Foot of an upright cable tube on a robot's sheet-metal lid. Heights run from the lid's top face.

- Lid: 4 mm thick, with a raw 40 mm hole; four M4 screws come from below on a 50 mm circle, first at 45°.
- Tube: 46 mm outside, 38 bore, bonded for good; its lower end stands at height 18.
- At height 250 the tube carries a plug socket, whose lead may be tugged sideways.
- An 8 mm signal cable runs down through the middle and hangs in a loop below the lid. It must not touch the sheet's edge.
- 150 a year, indoors, in view.

A tug on the lead tips the tube, so the joint needs length more than wall. The tube sits 22 mm deep in a 46.2 mm cup, which leaves 0.1 mm all round for adhesive. The outside is 58 mm, with almost 6 mm of wall round the cup, and 40 mm high.

All of it is round, so it is turned from 6061 tube and painted black, except in the cup and the four threads, which are masked: the adhesive needs its gap and bare metal, and paint would jam the screws. Below the cup the bore narrows to 35 mm and forms the ledge that the tube stands on. The four M4 threads go 9 mm up into this solid foot and end well short of the ledge.

A 39.5 mm spigot, 5 mm long, centres the collar in the lid's hole. It reaches 1 mm past the sheet, and its inner edge is bevelled, so the cable bears on a smooth ring and never on the cut edge.

The part in CadQuery (millimetres):

```python
"""Riser collar."""

import cadquery as cq

PITCH = {3: 0.5, 4: 0.7, 5: 0.8, 6: 1, 8: 1.25}
TAP_DRILL = {3: 2.5, 4: 3.3, 5: 4.2, 6: 5, 8: 6.8}
DRILL_POINT = 0.3  # times the diameter, 118 degrees
BOND = 0.2  # added to the tube's diameter for the cup, as room for adhesive
LEAD_IN = 0.5
COLLAR_THREAD = 9
LID_HOLE = 40
COLLAR_D = 58
COLLAR_H = 40
COLLAR_EDGE = 3
RISER_D = 46
COLLAR_BORE = 35
COLLAR_CUP = 22
COLLAR_PCD = 50
COLLAR_SPIGOT = 5


def half_section(*points):
    """A section through (radius, z) points, to revolve about Z."""
    return cq.Workplane("XZ").polyline(points).close()


def drilled_depth(d, thread):
    return thread + 3 * PITCH[d]


def tapped(d, thread):
    """A blind tapped hole, up from z = 0, with the drill's point."""
    drill, depth = TAP_DRILL[d], drilled_depth(d, thread)
    return half_section(
        (0, 0), (d / 2, 0), (d / 2, thread), (drill / 2, thread),
        (drill / 2, depth), (0, depth + DRILL_POINT * drill),
    ).revolve(360, (0, 0, 0), (0, 1, 0))


r, cup, spigot = COLLAR_D / 2, (RISER_D + BOND) / 2, LID_HOLE / 2 - 0.25
collar = half_section(
    (COLLAR_BORE / 2 + 1, -COLLAR_SPIGOT),
    (spigot, -COLLAR_SPIGOT),
    (spigot, 0),
    (r - 1, 0),
    (r, 1),
    (r, COLLAR_H - COLLAR_EDGE),
    (r - COLLAR_EDGE, COLLAR_H),
    (cup + LEAD_IN, COLLAR_H),
    (cup, COLLAR_H - LEAD_IN),
    (cup, COLLAR_H - COLLAR_CUP),
    (COLLAR_BORE / 2, COLLAR_H - COLLAR_CUP),
    (COLLAR_BORE / 2, 1 - COLLAR_SPIGOT),
).revolve(360, (0, 0, 0), (0, 1, 0))

hole = tapped(4, COLLAR_THREAD).val()
collar_holes = (
    cq.Workplane("XY")
    .polarArray(COLLAR_PCD / 2, 45, 360, 4)
    .eachpoint(lambda loc: hole.moved(loc))
)

result = collar.cut(collar_holes)
```
